Five levers on an outdoor disconnector's cross shaft need a firm seat, and this part gives each of them one. The zinc-plated shaft is 24.88 mm in diameter and has an 8 mm cross hole for each hub; counted from the hub's end nearest that hole, the hole lies at 9 mm, and one or two steel plates, 5 mm thick with round holes of 40.2 mm, sit somewhere between 16 and 36 mm. The worst load is a lineman's 500 N on a 272 mm handle driven against the stop, which is 136 N m through a single hub; rain reaches everything, and the shop needs 3000 a year.

One plain sleeve serves all five places, because every plate falls within the same length. It is S235, which welds well to the plates, turned to 40 mm outside and 40 mm long.

The outside slips into the plates' 40.2 mm holes. The bore is reamed to 25 mm only after welding, since the heat would pull a finished bore out of round. The hub is zinc plated with its plates.

An 8 mm cross hole, 9 mm from one end, takes a spring pin through hub and shaft. It stays clear of the nearest weld at 16 mm, and a standard 40 mm pin ends flush with the outside.

The wall is 7.5 mm thick. At its middle radius of 16.25 mm, 136 N m presses the pin with 4.2 kN on each side; on 60 mm² that is 70 MPa.

CAD program (FreeCAD, mm):

```python
"""Crank hub."""

import FreeCAD as App
import Part
from FreeCAD import Vector

EDGE = 0.5
ISO_D = 25
HUB_D = 40
HUB_L = 40
HUB_PIN = 9
HUB_PIN_D = 8


def sleeve(outside, bore, length):
    """A tube standing on z = 0, with all its rims chamfered."""
    inner, outer = bore / 2, outside / 2
    points = [
        (inner + EDGE, 0),
        (outer - EDGE, 0),
        (outer, EDGE),
        (outer, length - EDGE),
        (outer - EDGE, length),
        (inner + EDGE, length),
        (inner, length - EDGE),
        (inner, EDGE),
    ]
    section = Part.makePolygon([Vector(0, r, z) for r, z in points + points[:1]])
    return Part.Face(section).revolve(Vector(0, 0, 0), Vector(0, 0, 1), 360)


hub = sleeve(HUB_D, ISO_D, HUB_L)
pin_hole = Part.makeCylinder(HUB_PIN_D / 2, 2 * HUB_D, Vector(-HUB_D, 0, HUB_PIN), Vector(1, 0, 0))
hub = hub.cut(pin_hole)

result = hub
Part.show(result)
```
